Driven wheel of a small classroom car, 10,000 a year. Datum: the axle and the tyre's middle plane, outward positive, in mm.
- Servo output: 21-tooth spline, 4.8 over the tips and 4.3 at the roots, from −1.7 to 1.3. It has an M2 thread 4 deep in its end. A fixed collar, 11.6 across with a bulge out to 9.4 from the axle, ends at −1.7 and must not rub.
- An M2 x 5 pan-head screw, head 4 across, holds the wheel on.
- Tyre: a rubber ring, 64 outside and 8 wide, with a 57 bore and an inner groove 59.5 across and 3 wide in its middle. Pupils stretch it on, and it must not walk off sideways.
- The car's nearest wooden edge lies at −6.
- Loads: 0.12 N·m from the stalled servo, and a child's 30 N sideways push on the rim at 29 radius.
- Pupils fit it with a screwdriver and may take it off again.

Spline teeth only 0.25 mm deep call for a moulded socket, and 10,000 wheels a year justify the tool. I mould it in ABS in two halves that part round the rim's ridge, with 1.5° of draft. The gate sits there too, hidden by the tyre.

The rim is 58 mm across and 7.6 mm wide. Its ridge, 60.5 mm across and 3 mm wide, fills the tyre's groove and keeps it in place. Both are 1 mm larger than the tyre, so it grips.

The socket is 2.6 mm deep on a 3 mm spline, which leaves 0.4 mm to the fixed collar. The screw clamps 1.7 mm of plastic against the spline's end.

Five spokes, 6.5 mm wide, deepen from about 2 mm at the rim to 3.2 mm at the hub. One spoke alone, with its shallow flute, would see almost 60 MPa, too much for ABS. The rim must spread the load, which needs a test.

The part in build123d (millimetres):

```python
"""Wheel."""

import math
from build123d import *

M2_HOLE = 2.2
RIM_D, RIM_BORE, RIM_W = 58, 54, 7.6
RIDGE_D, RIDGE_W = 60.5, 3  # keeps the tyre on the rim
WEB_TOP, WHEEL_BLEND = 3.2, 0.6
HUB_LOW, WEB_LOW = 0, 1.2  # the spokes deepen from the rim to the hub
HUB_D, HUB_TOP, HUB_SLOPE = 20, 3.8, 0.6
SEAT_D, SEAT_Z = 5.6, 3
BOSS_D, SOCKET_DEPTH, SOCKET_FLOOR = 8.4, 2.6, 1.3
SOCKET_PLAY, SOCKET_LEAD = 0.1, 0.3
SPOKES, SPOKE_W, OPENING_IN, OPENING_OUT, OPENING_R = 5, 6.5, 10.5, 25, 2
FLUTE_L, FLUTE_W, FLUTE_DEPTH, FLUTE_AT, FLUTE_DRAFT = 9, 2.4, 0.6, 19, 20
DRAFT = 1.5
SPLINE_D = 4.8
SPLINE_ROOT = 4.3
SPLINE_TEETH = 21
UP = (Align.CENTER, Align.CENTER, Align.MIN)


def spline_outline(play=0):
    """The micro servo spline: 21 teeth on 4.8 mm."""
    with BuildSketch() as spline:
        corners = [Vector((SPLINE_ROOT if k % 2 else SPLINE_D) / 2 + play / 2, 0).rotate(Axis.Z, 180 * k / SPLINE_TEETH) for k in range(2 * SPLINE_TEETH)]
        Polygon(*corners, align=None)
    return spline.sketch


lean = math.tan(math.radians(DRAFT))
rim, bore, ridge, edge = RIM_D / 2, RIM_BORE / 2, RIDGE_D / 2, RIM_W / 2
boss_end = SOCKET_FLOOR - SOCKET_DEPTH
with BuildPart() as wheel:
    with BuildSketch(Plane.XZ) as section:
        Polygon(
            (0, boss_end), (BOSS_D / 2, boss_end), (BOSS_D / 2 + lean * (HUB_LOW - boss_end), HUB_LOW), (HUB_D / 2, HUB_LOW),  # boss
            (bore, WEB_LOW), (bore + lean * (WEB_LOW + edge), -edge), (rim - lean * (edge - RIDGE_W / 2), -edge),  # inner half of the rim
            (rim, -RIDGE_W / 2), (ridge - lean * RIDGE_W / 2, -RIDGE_W / 2), (ridge, 0), (ridge - lean * RIDGE_W / 2, RIDGE_W / 2), (rim, RIDGE_W / 2),  # ridge
            (rim - lean * (edge - RIDGE_W / 2), edge), (bore + HUB_SLOPE / 2, edge), (bore - HUB_SLOPE / 2, WEB_TOP),  # outer half of the rim
            (HUB_D / 2, WEB_TOP), (HUB_D / 2 - HUB_SLOPE, HUB_TOP), (SEAT_D / 2 + HUB_SLOPE, HUB_TOP), (SEAT_D / 2, SEAT_Z), (0, SEAT_Z),  # hub and screw seat
            align=None)
        fillet(section.vertices().filter_by(lambda v: 0 < v.X and not math.isclose(v.X, ridge) and Vector(v) != Vector(HUB_D / 2, HUB_LOW)), WHEEL_BLEND)
    revolve(axis=Axis.Z)
    with BuildSketch(Plane.XY.offset(WEB_TOP)) as openings:
        Circle(OPENING_OUT)
        Circle(OPENING_IN, mode=Mode.SUBTRACT)
        with PolarLocations(FLUTE_AT, SPOKES, 90):
            Rectangle(rim, SPOKE_W, mode=Mode.SUBTRACT)
        fillet(openings.vertices(), OPENING_R)
    extrude(amount=HUB_LOW - WEB_TOP, taper=DRAFT, mode=Mode.SUBTRACT)
    with BuildSketch(Plane.XY.offset(WEB_TOP)), PolarLocations(FLUTE_AT, SPOKES, 90):
        SlotOverall(FLUTE_L, FLUTE_W)
    extrude(amount=-FLUTE_DEPTH, taper=FLUTE_DRAFT, mode=Mode.SUBTRACT)
    fillet(wheel.edges(Select.LAST).group_by(Axis.Z)[0], WHEEL_BLEND)
    with BuildSketch(Plane.XY.offset(boss_end)):
        add(spline_outline(SOCKET_PLAY))
    extrude(amount=SOCKET_DEPTH, mode=Mode.SUBTRACT)
    with Locations((0, 0, boss_end)):
        Cone(SPLINE_D / 2 + SOCKET_LEAD, SPLINE_ROOT / 2 - SOCKET_LEAD, 2 * SOCKET_LEAD, align=UP, mode=Mode.SUBTRACT)
    Hole(M2_HOLE / 2)

result = wheel.part
```
